Carrier of all modules in a 3.4 kg floor robot that bumps furniture at 0.3 m/s. 100,000 a year. Datum: robot's centre on the floor, y to the rear.

- Battery 135 × 38 × 38 at (9.5, −81), base at z = 12, fitted from below.
- Circuit board at z = 56 on (±44, −108), (±62, −52).
- Upper frame at z = 71.8 on (±139, 40), (±88, 48), (−82, 119), (±36, −124).
- Wheel arms, laid in from above: journals 27.6 mm (x = ±100) and 8 mm (x = ±137) at y = −51.5, z = 42.5. Their housings screw on from below at (±112, −71.6), (±128, 24.2), (±96, 33).
- Roller unit: 194.5 × 60.4 mm at (0, −12); 4.4 mm trunnions at y = −55, z = 17.
- Caster stem 8 mm at (0, −123); mop spindles 13.4 mm at (±63, 88); brush bush 10 mm at (−90, −88).
- Dust port 30 × 15 mm at (0, 35).
- Room: radius 156.6 behind, 152.7 in front.

So many seats in one plane call for a single moulding. PC-ABS takes the bumps better than plain ABS. The plate is 2.2 mm thick, and what stands on it stiffens it, above all the battery well with its 3 mm walls, open below.

The frame's pillars are 9 mm thick and cored from below to 5 mm, so that they cool evenly; the core stops at least 10.5 mm under the top and leaves room for the 8.6 mm pilot hole. The wheel journals lie in open saddles, so the arms drop in from above and the housings close over them.

The roller's opening, 196 × 61 mm, and those of the wheels nearly cut the plate in two. Outside each wheel only about 6 mm of plate remains at the narrowest. The wheel housings, screwed on ahead of the gap and behind it, bridge it; the bare chassis must be handled with care until they are fitted.

The model, in CadQuery:

```python
"""Chassis. The plate that carries every module"""

import math
import cadquery as cq

DRAFT = 0.6
SHUT_OFF = 3.5  # degrees, where the halves of a mould shut on each other
WALL = 2.2
CASE_COVE = 1
ROOT_COVE = 0.6
SCREW_HEAD = 5.5
PILOT, PILOT_DEPTH, SCREW_HOLE, BOSS_D = 2.35, 8.6, 3.2, 6.4
DEEP_PILOT = 10.4  # where the head sits on the boss itself
PILLAR_D, PILLAR_CORE = 9, 5
SWITCH_HOLES, SWITCH_PEG, SWITCH_PILOT, SWITCH_BOSS = 6.5, 1.9, 1.6, 4.4
SCAR_D, SCAR_DEEP = 7, 0.7  # of a dimple that clears the scar of a gate
BELLY_Z = 10
BELLY_T = 3
PLATE_Z, PLATE_TOP, PLATE_FRONT_R, PLATE_REAR_R = 20, 22.2, 152.4, 156.3
DECK_Z = 71.8
REAR_WALL_START = 11
LEDGE_Z = 69.3
GUIDE_PILLARS = [(36, -124), (-36, -124)]
FRAME_PILLARS = [(139, 40), (-139, 40), (88, 48), (-88, 48), (-82, 119)]
BELLY_SCREWS = [(s * x, y) for s in (1, -1) for x, y in ((25, -109), (114, -61), (94, 24))]
FRONT_WALL_R, FRONT_WALL_T, FRONT_WALL_SPAN = 151, 3.6, {1: (33, 58), -1: (41, 58)}
MODULE = 0.6
PINION_Z = 12
WHEEL_Z = 46
STAGE = MODULE * (PINION_Z + WHEEL_Z) / 2
TYRE_D = 68
ARM_L = 3 * STAGE
ARM_RISE = 8.5
PIVOT_Y, PIVOT_Z = -math.sqrt(ARM_L**2 - ARM_RISE**2), TYRE_D / 2 + ARM_RISE
HOOD_X0 = 98.8
HOOD_X2 = 138.2
HOOD_SCREWS = [(112, -71.6), (128, 24.2), (96.1, 33)]
CASTER_Y = -123
CASTER_TOP = 36
DECK_PIVOT_Y = -55
DECK_PIVOT_Z = 17
DECK_ARM_X = 30
MOUTH_X0 = -97
BRUSH_AT = (-90, -88)
BRUSH_BEARING = -53
LOWER_PIN_Z = 18.8
BRUSH_BUSH_Z = 16.2
BRUSH_SCREWS = [(-8, -16.4), (STAGE + 4, -17.5), (0, 18)]
PAD_X = 63
PAD_Y = 88
MOP_TURN = -35
MOP_SCREWS, MOP_GATE = [(25, -1.3), (25, 33.3), (-10, -14.5)], (6, 11)
DRIPS = [(36, 122), (-36, 122)]
PORT_X = 15
PORT_Y0 = 27.6
PORT_Y1 = 42.6
FLAP_END = 51.2
FLAP_RIM = 3.4
FLAP_WELL_Z = 18
FAN_SCREWS = [(31.5, 88), (-31.5, 88), (10, 146)]
TANK_SCREWS = [(52, 126), (72, 124)]
PUMP_AT = (-56, 130)
PUMP_SCREW = (-42, 136)
PUMP_EAR_Z = 32
BATTERY_X, BATTERY_Y, BATTERY = 9.5, -81, (135, 38, 38)
BOARD_Z = 56
BOARD_SCREWS = [(44, -108), (-44, -108), (62, -52), (-62, -52)]
CLIFFS = [(55, -128, 23), (-55, -128, -23), (145, 3, 90), (-145, 3, 90)]  # x, y, turn
WALL_SENSORS = [(143, -25, 90), (-143, -25, -90)]
CARPET_AT, SPEAKER_AT, FRONT_SENSOR_SCREWS = (76, -113), (98, -89), [(24, -126), (-24, -126)]
BUMP_SWITCH = (21, -144.3, 25.2)
LEAF_ROOT, LEAF_TURN, LEAF_Z, LEAF_W, LEAF_NOTCH = (33, -143), 25, 30, 8, 5


def polar(radius, degrees, about=(0, 0)):
    return about[0] + radius * math.cos(math.radians(degrees)), about[1] + radius * math.sin(math.radians(degrees))


def pads(places, width, height, start, end, radius=0, draft=DRAFT):
    """Pads or pockets at (x, y) or (x, y, turn), full size at start, narrowing by the draft; walls up to 3 high stay straight."""
    length = abs(end - start)
    profile = cq.Sketch().rect(width, height)
    if radius:
        profile = profile.vertices().fillet(radius)
    pad = cq.Workplane().placeSketch(profile).extrude(length, taper=draft if length > 3.01 else 0)
    if end < start:
        pad = pad.mirror("XY")
    spots = [cq.Location((at[0], at[1], 0), (0, 0, 1), at[2] if len(at) > 2 else 0) for at in places]
    return cq.Workplane(origin=(0, 0, start)).pushPoints(spots).eachpoint(lambda spot: pad.val().moved(spot), True)


def block(x0, x1, y0, y1, start, end, radius=0, draft=DRAFT):
    """One pad or pocket between its sides."""
    return pads([((x0 + x1) / 2, (y0 + y1) / 2)], abs(x1 - x0), abs(y1 - y0), start, end, radius, draft)


def cones(points, d0, d1, start, end):
    length, way = abs(end - start), cq.Vector(0, 0, math.copysign(1, end - start))
    if d0 == d1:
        solid = cq.Solid.makeCylinder(d0 / 2, length, cq.Vector(0, 0, 0), way)
    else:
        solid = cq.Solid.makeCone(d0 / 2, d1 / 2, length, cq.Vector(0, 0, 0), way)
    return cq.Workplane(origin=(0, 0, start)).pushPoints(points).eachpoint(lambda spot: solid.moved(spot), True)


def rounds(points, diameter, start, end, draft=DRAFT):
    """Round pads or pockets, full size at start."""
    length = abs(end - start)
    tip = diameter - 2 * length * math.tan(math.radians(draft)) * (length > 3.01)
    return cones(points, diameter, tip, start, end)


def holes(points, diameter, start, end):
    """Straight holes, formed by pins."""
    return rounds(points, diameter, start, end, 0)


def pilots(points, mouth, toward, depth=PILOT_DEPTH):
    """Pilot holes for thread-forming screws."""
    return rounds(points, PILOT, mouth, mouth + math.copysign(depth, toward - mouth))


def bosses(part, points, start, end, depth=PILOT_DEPTH):
    """The part with screw bosses that open at their tip."""
    return part.union(rounds(points, BOSS_D, start, end)).cut(pilots(points, end, start, depth))


def rooted(pad, level, radius):
    """A pad that stands on a floor at that level, with its root rounded."""
    floor = cq.Workplane(origin=(0, 0, level - 0.5)).box(1000, 1000, 1)
    root = cq.selectors.BoxSelector((-400, -400, level - 0.01), (400, 400, level + 0.01))
    return floor.union(pad).edges(root).fillet(radius).cut(floor)


def flat(place, point):
    """Where a point of a level sub-assembly lies in plan."""
    return (place * cq.Location((point[0], point[1], 0))).toTuple()[0][:2]


def handed(points, side):
    """Points of a left module, in the frame of the module on that side."""
    return [(u, side * v) for u, v in points]


MOP = {side: cq.Location((side * PAD_X, PAD_Y, 0), (0, 0, 1), MOP_TURN if side > 0 else 180 - MOP_TURN) for side in (1, -1)}
BRUSH = cq.Location((*BRUSH_AT, 0), (0, 0, 1), BRUSH_BEARING)


def by_leaf(along, outward):
    """A point beside each bumper spring's root."""
    x, y = polar(outward, LEAF_TURN - 90, polar(along, LEAF_TURN, LEAF_ROOT))
    return [(x, y), (-x, y)]


LEAF_SCREWS = by_leaf(9, -3.15)
UNDERSIDE_SCREWS = {  # the modules that are screwed to the chassis from below
    "wheel housings": [(side * x, y) for side in (1, -1) for x, y in HOOD_SCREWS],
    "side gears": [flat(BRUSH, p) for p in BRUSH_SCREWS],
    "mop drives": [flat(MOP[side], p) for side in (1, -1) for p in handed(MOP_SCREWS, side)],
    "fan duct": FAN_SCREWS, "water tank": TANK_SCREWS}


def front_wall(side):
    """Stands behind each cheek of the bumper."""
    start, end = sorted(side * bearing - 90 for bearing in FRONT_WALL_SPAN[side])
    inner = FRONT_WALL_R - FRONT_WALL_T
    wedge = (
        cq.Workplane(origin=(0, 0, PLATE_TOP))
        .polyline([(0, 0), polar(200, start), polar(200, end)])
        .close()
        .extrude(BOARD_Z - PLATE_TOP, taper=DRAFT)
    )
    return (
        rounds([(0, 0)], 2 * FRONT_WALL_R, PLATE_TOP, BOARD_Z)
        .cut(rounds([(0, 0)], 2 * inner, PLATE_TOP, BOARD_Z, -DRAFT))
        .intersect(wedge)
    )


def pillar_web(x, y):
    """Blends a pillar of the main board into the battery well behind it."""
    wall = BATTERY_Y - BATTERY[1] / 2 - 3.5
    return (
        cq.Workplane(origin=(0, 0, PLATE_TOP))
        .moveTo(x + 3.5, y)
        .lineTo(x + 3.5, wall - CASE_COVE)
        .tangentArcPoint((x + 3.5 + CASE_COVE, wall), relative=False)
        .lineTo(x + 5, wall)
        .lineTo(x + 5, wall + 2)
        .lineTo(x - 5, wall + 2)
        .lineTo(x - 5, wall)
        .lineTo(x - 3.5 - CASE_COVE, wall)
        .tangentArcPoint((x - 3.5, wall - CASE_COVE), relative=False)
        .lineTo(x - 3.5, y)
        .close()
        .extrude(50 - PLATE_TOP, taper=DRAFT)
    )


length, width, _ = BATTERY

# plate, with a low rim at the nose and round the rear
front = block(-170, 170, -170, REAR_WALL_START, PLATE_Z, PLATE_TOP + 3, draft=0)
nose_rim = (
    holes([(0, 0)], 2 * PLATE_FRONT_R - 0.6, PLATE_TOP, PLATE_TOP + 3)
    .cut(holes([(0, 0)], 2 * PLATE_FRONT_R - 4, PLATE_TOP, PLATE_TOP + 3))
    .intersect(block(-170, 170, -170, -76, PLATE_TOP, PLATE_TOP + 3))
)
chassis = (
    rounds([(0, 0)], 2 * PLATE_REAR_R, PLATE_Z, PLATE_TOP + 3)
    .cut(rounds([(0, 0)], 2 * PLATE_REAR_R - 4, PLATE_TOP, PLATE_TOP + 3))
    .cut(front)
    .union(holes([(0, 0)], 2 * PLATE_FRONT_R, PLATE_Z, PLATE_TOP).intersect(front))
    .union(nose_rim)
)
for side in (1, -1):
    chassis = chassis.union(rooted(front_wall(side), PLATE_TOP, CASE_COVE))

# battery well, open below, with a way out for the lead
well = pads([(BATTERY_X, BATTERY_Y)], length + 7.4, width + 7.2, PLATE_TOP, 54.2, 4.6).faces(">Z").edges().fillet(4)
room = pads([(BATTERY_X, BATTERY_Y)], length + 1.4, width + 1.2, PLATE_Z, 51.5, 1.4).faces(">Z").edges().fillet(CASE_COVE)
battery_notch = pads([(BATTERY_X + length / 2 + 2.5, BATTERY_Y + 6)], 10, 12, PLATE_Z, 42, draft=SHUT_OFF)
chassis = chassis.union(rooted(well, PLATE_TOP, CASE_COVE)).cut(room).cut(battery_notch)
for at in BOARD_SCREWS[:2]:
    chassis = chassis.union(pillar_web(*at))

# caster well and swivel bore
caster = [(0, CASTER_Y)]
chassis = (
    chassis
    .union(rooted(rounds(caster, 39, PLATE_TOP, 26).faces(">Z").edges().fillet(2), PLATE_TOP, CASE_COVE))
    .union(rooted(rounds(caster, 13, 26, CASTER_TOP), 26, CASE_COVE))
    .cut(rounds(caster, 35, PLATE_Z, 24).faces(">Z").edges().fillet(CASE_COVE))
    .cut(rounds(caster, 8.5, 24, CASTER_TOP))
)

# sunk seat of the emptying flap's gasket, with the port in its floor
chassis = (
    chassis
    .union(block(-24.2, 24.2, PORT_Y0 - FLAP_RIM, FLAP_END + FLAP_RIM + 2.4, PLATE_Z, FLAP_WELL_Z, 3))
    .cut(block(-22.2, 22.2, 17, FLAP_END + FLAP_RIM + 0.4, PLATE_TOP, PLATE_Z, 3))
    .cut(block(-PORT_X, PORT_X, PORT_Y0, PORT_Y1, PLATE_Z, FLAP_WELL_Z, 2))
)

# saddles of the wheel arms
for side in (1, -1):
    saddle = block(side * HOOD_X0, side * (HOOD_X0 + 2.1), PIVOT_Y - 13.4, PIVOT_Y + 13.4, PLATE_TOP, 35)
    chassis = (
        chassis
        .union(rooted(saddle, PLATE_TOP, ROOT_COVE))
        .union(block(side * (HOOD_X2 - 2.1), side * (HOOD_X2 + 0.3), PIVOT_Y - 4, PIVOT_Y + 4, PLATE_TOP, 40))
        .cut(cq.Workplane("YZ", origin=(side * (HOOD_X0 - 1), PIVOT_Y, PIVOT_Z)).circle(28 / 2).extrude(side * 4))
        .cut(cq.Workplane("YZ", origin=(side * (HOOD_X2 - 3), PIVOT_Y, PIVOT_Z)).circle(8.35 / 2).extrude(side * 4))
    )

# openings for the roller deck, the wheels and the spindles
wheel_opening = (
    cq.Workplane(origin=(0, 0, PLATE_Z))
    .polyline([(101, -45.5), (117.8, -45.5), (117.8, -54), (136, -54), (136, 19), (119, 19), (119, 35.5), (101, 35.5)])
    .close()
    .extrude(PLATE_TOP + ROOT_COVE - PLATE_Z)
)
gates = [flat(MOP[side], *handed([MOP_GATE], side)) for side in (1, -1)]
chassis = (
    chassis
    .cut(block(MOUTH_X0 - 1, 98.2, -42.5, 18.5, PLATE_Z, PLATE_TOP, 2))
    .cut(block(-27, 27, 16, PORT_Y0 - FLAP_RIM, PLATE_Z, PLATE_TOP))
    .cut(wheel_opening)
    .cut(wheel_opening.mirror("YZ"))
    .cut(holes([(PAD_X, PAD_Y), (-PAD_X, PAD_Y)], 15, PLATE_Z, PLATE_TOP))
    .cut(cones(gates, SCAR_D + 2 * SCAR_DEEP, SCAR_D, PLATE_TOP, PLATE_TOP - SCAR_DEEP))
)

# cradles of the roller deck
cheeks = [(side * (DECK_ARM_X + 7), DECK_PIVOT_Y + way * 3.4) for side in (1, -1) for way in (1, -1)]
chassis = (
    chassis
    .union(pads(cheeks, 9.4, 2, PLATE_Z, 13.5))
    .union(pads([(side * (DECK_ARM_X + 7), DECK_PIVOT_Y) for side in (1, -1)], 8, 6, PLATE_Z, DECK_PIVOT_Z + 2.4))
)

# side brush: seat of its bush, and the post of its lower gear
post = [flat(BRUSH, (STAGE, 0))]
chassis = (
    chassis
    .union(rounds([BRUSH_AT], 14.4, PLATE_Z, BRUSH_BUSH_Z - 1.2))
    .cut(holes([BRUSH_AT], 9.92, BRUSH_BUSH_Z, PLATE_TOP))
    .cut(holes([BRUSH_AT], 7, BRUSH_BUSH_Z - 1.2, BRUSH_BUSH_Z))
    .union(rounds(post, 5, PLATE_TOP, 22.8))
    .union(rounds(post, 5, PLATE_Z, LOWER_PIN_Z - 1.2))
    .cut(holes(post, 2.1, LOWER_PIN_Z, 22.8))
)

# pockets of the sensors, the speaker and the pump
chassis = (
    chassis
    .union(pads(CLIFFS, 21.6, 11.6, PLATE_TOP, PLATE_TOP + 3, 1.5))
    .cut(pads(CLIFFS, 18.25, 8.25, PLATE_TOP + 3, PLATE_Z + 1))
    .cut(pads(CLIFFS, 16, 6, PLATE_Z, PLATE_Z + 1, 1))
    .union(pads(WALL_SENSORS, 17.6, 9, PLATE_TOP, PLATE_TOP + 3, 1.5))
    .cut(pads(WALL_SENSORS, 14.15, 5.65, PLATE_TOP, PLATE_TOP + 3))
    .union(rooted(rounds([CARPET_AT, PUMP_AT], 20, PLATE_TOP, PLATE_TOP + 6), PLATE_TOP, CASE_COVE))
    .cut(rounds([CARPET_AT, PUMP_AT], 16.25, PLATE_TOP + 6, PLATE_TOP))
)
chassis = bosses(chassis, [PUMP_SCREW], PLATE_TOP, PUMP_EAR_Z)
chassis = (
    chassis
    .cut(holes([CARPET_AT], 14, PLATE_Z, PLATE_TOP))
    .union(rounds([SPEAKER_AT], 31.6, PLATE_TOP, PLATE_TOP + 3))
    .cut(holes([SPEAKER_AT], 28.1, PLATE_TOP, PLATE_TOP + 3))
    .cut(holes([SPEAKER_AT, *(polar(7.5, 60 * k, SPEAKER_AT) for k in range(6))], 4.5, PLATE_Z, PLATE_TOP))
    .cut(holes(DRIPS, 4.1, PLATE_Z, PLATE_TOP))
)

# bumper switches and springs
switch_x, switch_y, switch_z = BUMP_SWITCH
switches = [(side * switch_x, switch_y) for side in (1, -1)]
switch_seats = (
    cq.Workplane(origin=(0, 0, PLATE_TOP))
    .pushPoints(switches)
    .slot2D(SWITCH_HOLES + SWITCH_BOSS, SWITCH_BOSS)
    .extrude(switch_z - PLATE_TOP)
)
leaf_turns = (LEAF_TURN, -LEAF_TURN)
chassis = (
    chassis
    .union(switch_seats)
    .union(rounds([(x + SWITCH_HOLES / 2, y) for x, y in switches], SWITCH_PEG, switch_z, switch_z + 3))
    .cut(holes([(x - SWITCH_HOLES / 2, y) for x, y in switches], SWITCH_PILOT, switch_z, PLATE_TOP - WALL))
    .union(pads([(*at, turn) for at, turn in zip(by_leaf(6.5, 0.15), leaf_turns)], 11, 2, PLATE_TOP, LEAF_Z))
    .union(pads([(*at, turn) for at, turn in zip(by_leaf(LEAF_NOTCH, 0.15), leaf_turns)], 2, 1.6, LEAF_Z, LEAF_Z + 1.3))
    .union(rounds(by_leaf(2, 1.75) + by_leaf(11, 1.75), 3, PLATE_TOP, LEAF_Z + LEAF_W - 1))
)
chassis = bosses(chassis, LEAF_SCREWS, PLATE_TOP, LEAF_Z + LEAF_W - 0.1, DEEP_PILOT)
chassis = bosses(chassis, FRONT_SENSOR_SCREWS, PLATE_TOP, 34)
chassis = bosses(chassis, BELLY_SCREWS, PLATE_Z, BELLY_Z + BELLY_T, 7.4)

# pillars, cored from below, for the main board and the upper frame; two of them guide the bumper
for points, top, diameter, core in (
    (BOARD_SCREWS, BOARD_Z, PILLAR_D - 1.6, PILLAR_CORE - 1.4),
    (FRAME_PILLARS, DECK_Z, PILLAR_D, PILLAR_CORE),
    (GUIDE_PILLARS, LEDGE_Z - 0.15, PILLAR_D, PILLAR_CORE),
):
    chassis = (
        chassis
        .union(rooted(rounds(points, diameter, PLATE_TOP, top), PLATE_TOP, ROOT_COVE))
        .cut(rounds(points, core, PLATE_Z, top - 10.5))
    )
underside = [p for points in UNDERSIDE_SCREWS.values() for p in points]
chassis = (
    chassis
    .union(rounds(GUIDE_PILLARS, 5.8, LEDGE_Z - 0.15, DECK_Z))
    .cut(pilots(BOARD_SCREWS, BOARD_Z, 0))
    .cut(pilots(FRAME_PILLARS + GUIDE_PILLARS, DECK_Z, 0))
    .cut(holes(underside, SCREW_HOLE, PLATE_Z, PLATE_TOP))
    .cut(cones(underside, SCREW_HEAD, SCREW_HOLE, PLATE_Z, PLATE_Z + (SCREW_HEAD - SCREW_HOLE) / 2))
)

result = chassis
```
